Please design the rod that takes the walking motion of a toy's crank to the rocker of a hind leg. Each toy has two, so we need 200,000 a year.

Datum: the crank shaft's axis. On it turns an eccentric, 7.6 mm across, with a throw of 2 mm. The rocker's pin, 4 mm across, stands 16.1 mm behind the axis and 7.5 mm below it at mid stroke. The eccentric's throw is then square to the line from shaft to pin. Eccentric and pin are both acetal.

The rod lies between the gearbox's flat wall and the next layer of links, 2.6 mm apart, and nothing else holds it sideways. It pushes and pulls about once a second, with up to 24 N when a child forces the leg. There is a little grease but no upkeep. Slack shows at the paw about five times larger, so keep it small.

From shaft to pin is √(16.1² + 7.5²) = 17.8 mm. With the 2 mm throw square to that, the rod's centres are √(17.8² + 2²) = 17.9 mm apart.

Acetal runs on the eccentric and the pin without bushes, though these are acetal too. That pair wears and squeaks when dry, so both eyes are greased at assembly. Even at 24 N the pressure on the eccentric is only 24 / (7.6 × 2.3) = 1.4 MPa, and at one turn a second it slides at π × 7.6 = 24 mm/s. A flat link is a simple moulding that lies in one half of the mould. It is 2.3 mm thick, which leaves 0.3 mm in the 2.6 mm gap. Wall and links then keep it in place, and it needs no screw or clip.

Both eyes have 0.15 mm of play: 7.75 mm on the eccentric and 4.15 mm on the pin. The bar is 4.6 mm wide. The weakest place is the small eye, with 1.1 mm on each side of the pin: 24 / (2 × 1.1 × 2.3) = 4.7 MPa, far below what acetal bears. The large eye has a 1.6 mm wall, and a chamfer that leads it onto the eccentric.

The part in build123d (millimetres):

```python
"""Eccentric rod.

The origin is the centre of the large eye, on the face toward the gearbox, and not the crank shaft's axis. X points to the rocker's pin, Z away from the gearbox."""

import math
from build123d import *

BOSS_DRAFT = 0.6
SHOULDER = (-29, 66)
FRONT_LEG = ((-5.5, 17, 9, 17, 12.5, 2.3, 7.4, 4.6), (-15, 5.5, 17, 8, 14, 2.3, 7.4, 4.6), (-19.5, -7, 15, -10, 13.5, 2.4, 7.6, 4.2), (-18.5, -18.5, 5.5, -24, 11, 2.4, 8.5, 3.6),
             (-19, -28.5, -5.5, -33.5, 8.5, 2.6, 10, 3), (-27, -35.5, -12.5, -43.5, 8, 3, 11, 2.8), (-39.5, -41.5, -10.5, -52, 11, 3.1, 16.5, 2.7),
             (-45, -49.5, -17, -62.5, 11, 3.1, 17.5, 2.7), (-43, -58.5, -28.5, -66, 10, 2.9, 17.5, 2.8))
REAR_LEG = ((-12, 17, 6, 18.5, 14, 2.4, 7.4, 4.6), (-23, 3.5, 21, 8, 14.5, 2.3, 7.4, 4.6), (-17, -12.5, 28.5, -10, 12.5, 2.3, 7.4, 4.1), (-2.5, -24.5, 30, -23.5, 9.5, 2.4, 8, 3.5),
            (16.5, -31.5, 33.5, -33, 8, 2.6, 8.5, 2.9), (18, -43.5, 41.5, -41.5, 12, 2.9, 13, 2.8), (11, -53.5, 39.5, -53.5, 13, 2.8, 16, 2.7), (17, -65, 28.5, -64.5, 12, 2.6, 15.5, 2.7))
LEGS = {"front": (FRONT_LEG, (19, 12), (7.5, 13), (-11.5, -30.5), (-28.3, -57.5), 105), "rear": (REAR_LEG, (18.5, 14), (8, 14), (19, -24), (24.5, -57.5), 63)}
MODULE = 0.5
WHEEL_TEETH = 35
SHAFT_Z = 73
SIT_AT, WALK_AT = (0, SHAFT_Z), (-MODULE * (WHEEL_TEETH - 0.5), SHAFT_Z)
WALK_THROW, ECCENTRIC_THROW, SIT_THROW, LEVER, ROCKER_ARM, ROCKER_LEAN = 1.6, 2, 2.2, 12.5, 8.2, 66
LINK_PIN = 4
ECCENTRIC = 7.6
LINK_WIDE = 4.6
EYE_WALL = 1.1
LINK_Z = (16.1, 18.4)
PLAY = 0.15


def polar(r, degrees, about=(0, 0)):
    return about[0] + r * math.cos(math.radians(degrees)), about[1] + r * math.sin(math.radians(degrees))


def heading(a, b):
    return math.degrees(math.atan2(b[1] - a[1], b[0] - a[0]))


def post(at, d, z0, z1, draft=0.0):
    """A round boss or hole, d across at z0, that widens by the draft on its way to z1."""
    way = Plane((*at, z0), x_dir=(1, 0, 0), z_dir=(0, 0, z1 - z0))
    long = abs(z1 - z0)
    return Solid.make_cone(d / 2, d / 2 + long * math.tan(math.radians(draft)), long, way) if draft else Solid.make_cylinder(d / 2, long, way)


def mouth(at, d, z, lead):
    """The chamfer of a hole that opens at z; lead points into the hole."""
    return post(at, d - 0.2, z + lead + math.copysign(0.1, lead), z - math.copysign(0.02, lead), 45)


FRONT_PIN = polar(LEVER, LEGS["front"][5], SHOULDER)
ROCKER_AT = polar(SIT_THROW, 0, SIT_AT)
ROCKER_HEAD, ROCKER_FOOT = (polar(r, ROCKER_LEAN, ROCKER_AT) for r in (ROCKER_ARM, -ROCKER_ARM))
CRANK_ANGLE, ECCENTRIC_ANGLE = heading(WALK_AT, FRONT_PIN) - 90, heading(WALK_AT, ROCKER_FOOT) + 90  # square to the lines from the shaft to their pins: the legs stand at mid stroke
CRANK_PINS, ECCENTRICS = ({s: polar(s * throw, angle, WALK_AT) for s in (1, -1)} for throw, angle in ((WALK_THROW, CRANK_ANGLE), (ECCENTRIC_THROW, ECCENTRIC_ANGLE)))
long = math.dist(ECCENTRICS[1], ROCKER_FOOT)
first_pin = ECCENTRIC
wall = EYE_WALL + 0.5
level = LINK_Z
eye_top = None

thick = level[1] - level[0]
with BuildPart() as bar:
    with BuildSketch():
        with Locations((long / 2, 0)):
            Rectangle(long, LINK_WIDE)
        Circle((first_pin + PLAY) / 2 + wall)
    extrude(amount=thick)
    add(post((long, 0), LINK_PIN + PLAY + 2 * EYE_WALL, 0, (eye_top or level[1]) - level[0], -BOSS_DRAFT * bool(eye_top)))
    add([post((x, 0), pin + PLAY, -1, 6) for x, pin in ((0, first_pin), (long, LINK_PIN))] + [mouth((0, 0), first_pin + PLAY, 0, 0.3)], mode=Mode.SUBTRACT)

result = bar.part
```
